The carriage of a linear axis is pulled by an open toothed belt, and each belt end needs a clamp. We build 500 axes a year, so 1,000 clamps.

The belt end lies teeth down in a bed in the saddle. Datum: the bed's floor, at the middle of its nine tooth grooves, 5 mm apart; x across, y toward the saddle's end. The belt is 25 mm wide and its back stands 1.7 mm above the floor. M4 threads go down through the floor at x ±17.5, y ±12.5.

The bed is 44 mm wide. Its inner wall is at y −25.5, with 7.5 mm corner radii; the other end is open. Everything, screw heads included, must stay below the saddle's top, 11.2 mm above the floor.

The worst pull is 1,200 N along the belt, and it rises and falls with each move. The belt must not creep, however hard the fitter tightens.

Nine teeth share 1,200 N, or 133 N each, so the grooves carry the pull. The clamp only has to keep the teeth from climbing out.

It is a 43 x 45 x 6 mm block of 6061-T6, milled and anodised. A channel 25.6 mm wide and 1.5 mm deep runs along its underside. The belt's back stands at 1.7 mm, so it is squeezed by 0.2 mm. The lands beside the channel, 8.7 mm wide, seat metal to metal on the bed. The squeeze therefore depends on the channel's depth and not on the fitter's arm. Seat and channel are cut in one set-up to hold that depth.

The 45 mm length covers all nine teeth. Corner radii of 4 mm clear the bed's 7.5 mm corners. Four M4 cap screws go through 4.5 mm holes, and their 4 mm heads end 10 mm above the floor, 1.2 mm below the saddle's top.

The part in build123d (millimetres):

```python
"""Belt clamp. Seats metal to metal on the saddle, and holds nine teeth of the belt in the bed's grooves."""

from dataclasses import dataclass
from build123d import *

UP = (0, 0, 1)
HANGS = (Align.CENTER, Align.CENTER, Align.MAX)
PITCH = {3: 0.5, 4: 0.7, 5: 0.8, 6: 1}


@dataclass
class Holes:
    """Like holes in the face that looks along `way`. A blind thread's core goes three pitches deeper, or on as a passage."""
    way: tuple
    at: list
    d: float
    depth: float
    kind: str = "drill"  # or tap, ream
    blind: bool = False
    bore: tuple = (0, 0)  # counterbore: diameter, depth
    sink: float = 0
    passage: float = 0  # depth from the face


def pm(half, middle=0):
    return [middle - half, middle + half]


def grid(*axes):
    xs, ys, zs = (a if isinstance(a, list) else [a] for a in axes)
    return [(x, y, z) for x in xs for y in ys for z in zs]


BELT_BACK = 1.7
MAIN_BELT_W = 25
GROOVE_X = MAIN_BELT_W / 2 + 0.3
CLAMP_W = 43
CLAMP_L = 45
CLAMP_H = 6
CLAMP_SQUEEZE = 0.2
CLAMP_BOLTS = Holes(UP, grid(pm(17.5), pm(12.5), CLAMP_H), 4.5, CLAMP_H)


def drill(*groups):
    for h in groups:
        with Locations(*[Plane(p, z_dir=h.way) for p in h.at]):
            Cylinder(h.d / 2, h.depth, align=HANGS, mode=Mode.SUBTRACT)
            if h.blind:
                core, more = {"tap": (h.d - PITCH.get(h.d, 0), 3 * PITCH.get(h.d, 0)), "ream": (h.d - 0.2, 1), "drill": (h.d, 0)}[h.kind]
                deep = h.passage or h.depth + more
                Cylinder(core / 2, deep, align=HANGS, mode=Mode.SUBTRACT)
                with Locations((0, 0, -deep)):
                    Cone(0, core / 2, 0.3 * core, align=HANGS, mode=Mode.SUBTRACT)
            if h.bore[0]:
                Cylinder(h.bore[0] / 2, h.bore[1], align=HANGS, mode=Mode.SUBTRACT)
            if h.sink:
                Cone(h.d / 2, h.sink - h.d / 2, h.sink - h.d, mode=Mode.SUBTRACT)


def block(xs, ys, zs, mode=Mode.ADD):
    with Locations((sum(xs) / 2, sum(ys) / 2, sum(zs) / 2)):
        Box(*(abs(b - a) for a, b in (xs, ys, zs)), mode=mode)


with BuildPart() as clamp:
    with BuildSketch():
        RectangleRounded(CLAMP_W, CLAMP_L, 4)
    extrude(amount=CLAMP_H)
    block(pm(GROOVE_X), pm(CLAMP_L / 2), (0, BELT_BACK - CLAMP_SQUEEZE), Mode.SUBTRACT)
    drill(CLAMP_BOLTS)

result = clamp.part
```
